- One wall of a lift-off hood over a battery box. It faces the machine's column, 0.5 mm away.
- Datum: the shelf on which the hood stands, and the hood's middle.
- The hood's top sheet is 328 wide and 1.5 thick, with its upper face at 185. The ends of the two side walls butt against this wall, with their outer faces at ±164.
- Seventeen leads pass from the box into the column through an opening from −56 to 56, and from the shelf to 30 above it.
- The hood must come straight up while the leads stay plugged in.
- No load but handling. Indoors. 40 a year.

This wall only closes a gap, so it is as thin as the sheet that it joins: 1.5 mm of 5052, which welds well and comes off the laser with nothing left to bend.

Its outline follows the hood: 328 wide and 183.5 high, so that it ends under the top sheet and covers the ends of the side walls. That gives a weld seam on three edges.

The one decision is the cable opening. A closed window would trap the leads, and the hood could come off only after everything was unplugged. So the opening is a notch from the lower edge, 112 wide and 30 high, with 4 mm corners. The hood then lifts off over the leads. The notch matches the column's own opening, so no edge stands in the way of a cable.

The part in build123d (millimetres):

```python
"""Hood rear."""

import math
from functools import cache
from build123d import *

SHELF_HALF = 165
HOOD_H = 185
HOOD_HALF = SHELF_HALF - 1
HOOD_WALL = 1.5
PX = (1, 0, 0)
PY = (0, 1, 0)
PZ = (0, 0, 1)
CUT = Mode.SUBTRACT


def block(xs, ys, zs, mode=Mode.ADD):
    with Locations((sum(xs) / 2, sum(ys) / 2, sum(zs) / 2)):
        Box(abs(xs[1] - xs[0]), abs(ys[1] - ys[0]), abs(zs[1] - zs[0]), mode=mode)


def outline(corners):
    """A polygon of (u, v) or (u, v, corner radius)."""
    with BuildSketch() as shape:
        Polygon(*[c[:2] for c in corners], align=None)
        for u, v, r in (c for c in corners if len(c) > 2 and c[2]):
            fillet(shape.vertices().sort_by_distance((u, v, 0))[0], r)
    return shape.sketch


def oblong(us, vs, r=0):
    return outline([(us[0], vs[0], r), (us[1], vs[0], r), (us[1], vs[1], r), (us[0], vs[1], r)])


def across(axis, at):
    """The plane square to an axis; a sketch on it is drawn in the two other axes, in their order."""
    return {"x": Plane.YZ.offset(at), "y": Plane.XZ.offset(-at), "z": Plane.XY.offset(at)}[axis]


def prism(axis, sketch, span, mode=Mode.ADD):
    extrude(across(axis, span[0]) * sketch, amount=abs(span[1] - span[0]), dir=Vector({"x": PX, "y": PY, "z": PZ}[axis]) * math.copysign(1, span[1] - span[0]), mode=mode)


CABLE_WAY = ((-56, 56), (-8, 30), 4)  # the cut starts below the wall's lower edge, so that it leaves an open notch


@cache
def make_hood_rear():  # the wall against the column
    with BuildPart() as wall:
        block((-HOOD_HALF, HOOD_HALF), (-HOOD_WALL, 0), (0, HOOD_H - HOOD_WALL))
        prism("y", oblong(*CABLE_WAY), (-HOOD_WALL, 0), CUT)
    return wall.part


result = make_hood_rear()
```
